- Each rotor arm of a drone, a carbon tube of 35 mm, slides into a carbon sleeve of 38 mm outside diameter. This part clamps the sleeve's end onto the arm, and must let go again for a swap.
- Datum: the sleeve's axis, distances from the aircraft's centre. The sleeve ends at 150 mm and has a slit, 2 mm wide and 26 mm long, from that end.
- Sleeve and arm share a 4.1 mm hole at 143 mm, 90 degrees from the slit. It fixes the arm's angle.
- A beam stands at 117 mm, and the pod's skin begins near 175 mm.
- Tools reach it only from the side of that hole, through a slot 13 mm wide in a plywood frame, whose near face stands 26.5 mm from the axis.
- Loads: at full thrust the arm presses about 720 N on the sleeve's mouth; a hand on the rotor twists the arm by 5 N m.
- Damp air, carbon contact. 240 a year.

Clamping and locking are two jobs, so the collar has two screws, side by side and both facing the tool.

**Clamp:** a ring with a 38 mm bore, 44 mm outside and 10 mm wide. Its 2.5 mm slit lies over the sleeve's. An M4 screw, 26.5 mm from the axis, draws the ears together; one ear is drilled 4.5 mm, the other tapped. The 720 N spread over two walls of 3 x 10 mm average 12 MPa.

**Lock:** friction alone would let the angle creep. A boss, 12 mm wide and reaching 26 mm from the axis, gives an M5 screw 7 mm of thread. The screw's 4 mm point enters sleeve and arm. At 17.5 mm radius, 5 N m is 286 N on it, or 23 MPa in shear.

Threads that are used at every swap call for metal. The outline is the same through the thickness, so it is milled from 6061-T6 plate and cross-drilled. Anodising keeps the aluminium from the carbon.

CAD program (build123d, mm):

```python
"""Arm collar. z along the arm, from one face of the collar; both screws lie at z = 5, which is 143 mm from the aircraft's centre. Its pinch screw squeezes the sleeve's slit end onto the arm; the lock screw's point passes through both, and sets the rotor's lean."""

from math import hypot
from build123d import *

UP = (Align.CENTER, Align.CENTER, Align.MIN)
DOWN = (Align.CENTER, Align.CENTER, Align.MAX)
ARM_SLEEVE = (38, 35.1, 150)
ARM_COLLAR = (44, 10)
COLLAR_SLIT = 2.5
COLLAR_EARS = (31, 16.5)
PINCH_AT = 26.5
LOCK_BOSS = (12, 26)


def collar_outline():
    """Its ears lie toward +x, the lock screw's boss toward -y."""
    with BuildSketch(mode=Mode.PRIVATE) as outline:
        Circle(ARM_COLLAR[0] / 2)
        Rectangle(*COLLAR_EARS, align=(Align.MIN, Align.CENTER))
        Rectangle(*LOCK_BOSS, align=(Align.CENTER, Align.MAX))
        fillet([v for v in outline.vertices() if v.Y and hypot(v.X, v.Y) < ARM_COLLAR[0] / 2 + 0.1 and abs(v.Y) > 1], 3.2)
        fillet([v for v in outline.vertices() if v.X > COLLAR_EARS[0] - 0.1], 0.8)
    return outline.sketch


width = ARM_COLLAR[1]
with BuildPart() as collar:
    extrude(collar_outline(), width)
    Cylinder(ARM_SLEEVE[0] / 2, width, align=UP, mode=Mode.SUBTRACT)
    Box(2 * COLLAR_EARS[0], COLLAR_SLIT, width, align=(Align.MIN, Align.CENTER, Align.MIN), mode=Mode.SUBTRACT)
    with Locations(Pos(PINCH_AT, 0, width / 2) * Rot(90, 0, 0)):
        Cylinder(2.25, COLLAR_EARS[1], align=UP, mode=Mode.SUBTRACT)
        Cylinder(2, COLLAR_EARS[1], align=DOWN, mode=Mode.SUBTRACT)  # M4
    with Locations(Pos(0, 0, width / 2) * Rot(90, 0, 0)):
        Cylinder(2.5, LOCK_BOSS[1], align=UP, mode=Mode.SUBTRACT)  # M5

result = collar.part
```
